Five steel strips form the top of a squeezed hand tool and must be held as one solid stack by two identical fasteners.

- Strips, in order: 0.5, 0.8, 1.0, 0.8 and 0.5 mm, 3.6 mm in all and 5.5 mm wide.
- Holes: 1.6 mm, on the strips' centre line, 7.0 mm apart.
- The strips must not shift or swivel, as the jaws at their far ends have to match.
- Load: each outer strip pushes 11 N along the stack. It also pries outward with up to 275 N·mm, about an edge 1.7 mm below the lower fastener.
- Room: the upper fastener sits in a round bore of 6.9 mm, centred on the stack, with nothing else within 2.0 mm of its axis along the strips.
- The lower one stays in sight, near the fingers.
- Required: 40,000 a year.

The holes must end up full, or the strips could swivel. That calls for a rivet soft enough to swell: brass C260, headed from wire in one blow, with its second head set on the stack. The shank is 1.5 mm, so it enters the 1.6 mm holes freely before it is set.

If the lower rivet alone resists the prying, it carries 275 / 1.7, about 162 N. Over its 1.77 mm² that is 92 MPa, moderate for cold-worked brass. The 11 N along the strips adds little.

Both heads are 2.4 mm across and 0.6 mm high. Shearing a head off the shank would act on π x 1.5 x 0.6 = 2.8 mm², at about 57 MPa. At that size the heads reach 2.7 mm from the stack's centre and clear the 6.9 mm bore. Their outer edges are rounded 0.2 mm for the fingers.

The part in CadQuery (millimetres):

```python
"""Rivet."""

import cadquery as cq

SPACER_T, ARM_T, BOW_T = 1.0, 0.8, 0.5
STACK_T = SPACER_T + 2 * (ARM_T + BOW_T)
RIVET_D = 1.5
RIVET_HEAD_D = 2.4
RIVET_HEAD_H = 0.6
RIVET_EDGE_R = 0.2

rivet = (
    cq.Workplane("XY")
    .cylinder(STACK_T, RIVET_D / 2)
    .pushPoints([(0, 0, way * (STACK_T + RIVET_HEAD_H) / 2) for way in (1, -1)])
    .cylinder(RIVET_HEAD_H, RIVET_HEAD_D / 2)
    .faces("<Z or >Z")
    .edges()
    .fillet(RIVET_EDGE_R)
)

result = rivet
```
